- In a robot vacuum, the frame of the sweeping roller swings on two round stubs that lie in open-topped cradles. This part closes one cradle.
- Datum: centre of the screw boss, on its face. The cradle's top is level with it.
- Boss: takes a 2.9 mm screw with a 5.5 mm head.
- Stub: 5 mm across, its axis 8 mm from the datum, its top 0.15 mm below the face. It swings 9° in all and must stay free.
- Peg: 2 mm across, 2.4 mm high, 13.5 mm from the datum in the same direction. It locates but doesn't hold down.
- Load: up to 20 N upward from the stub, when the robot's weight rests on the roller's guard at a sill.
- Dusty; never opened by the owner.
- 1,000,000 a year, two in each robot, on both sides.

The cap only has to keep a slow-swinging stub down, so a flat acetal plate does it. Acetal slides well on plastic if the stub touches.

The plate is 2.4 mm thick, as high as the peg. It runs from a 7.2 mm round end at the screw to a 6 mm one at the peg, right across the stub. One screw is enough: the peg stops the plate from turning, in a 2.1 mm hole with a lead-in.

As the peg doesn't hold it down, the plate is a cantilever from the screw. The weakest section is across the 3.2 mm screw hole: 20 N × 8 mm / ((7.2 − 3.2) × 2.4² / 6) = 42 MPa. Acetal yields at about 65 MPa.

The underside is flat and rests on the boss, so the 0.15 mm over the stub stays free however tight the screw is. The plate has no left or right hand, and one mould serves both sides.

CAD program (OpenSCAD, mm):

```openscad
// Pivot cap.

$fn = 96;

CLEAR_HOLE = 3.2;
PIN_D = 2;
CAP_Y = -83;
CAP_PEG_Y = -69.5;
eps = 0.01;

// The line that a band takes round discs [x, y, radius].
module outline(discs) {
    hull()
        for (disc = discs)
            translate([disc[0], disc[1]])
                circle(disc[2]);
}

module block(discs, z0, z1) {
    translate([0, 0, z0])
        linear_extrude(z1 - z0)
            outline(discs);
}

module hole(x, y, d, z0, z1) {
    translate([x, y, z0 - eps])
        cylinder(d = d, h = z1 - z0 + 2 * eps);
}

// A hole from z0 up to z1 with a lead-in chamfer at z0.
module led_in(x, y, d, z0, z1, lead = 0.4) {
    translate([x, y, 0])
        rotate_extrude()
            polygon([
                [0, z0 - eps],
                [d / 2 + lead + eps, z0 - eps],
                [d / 2, z0 + lead],
                [d / 2, z1 + eps],
                [0, z1 + eps]
            ]);
}

difference() {
    block([[0, 0, 3.6], [0, CAP_PEG_Y - CAP_Y, 3]], 0, 2.4);
    hole(0, 0, CLEAR_HOLE, 0, 2.4);
    led_in(0, CAP_PEG_Y - CAP_Y, PIN_D + 0.1, 0, 2.4, 0.3);
}
```
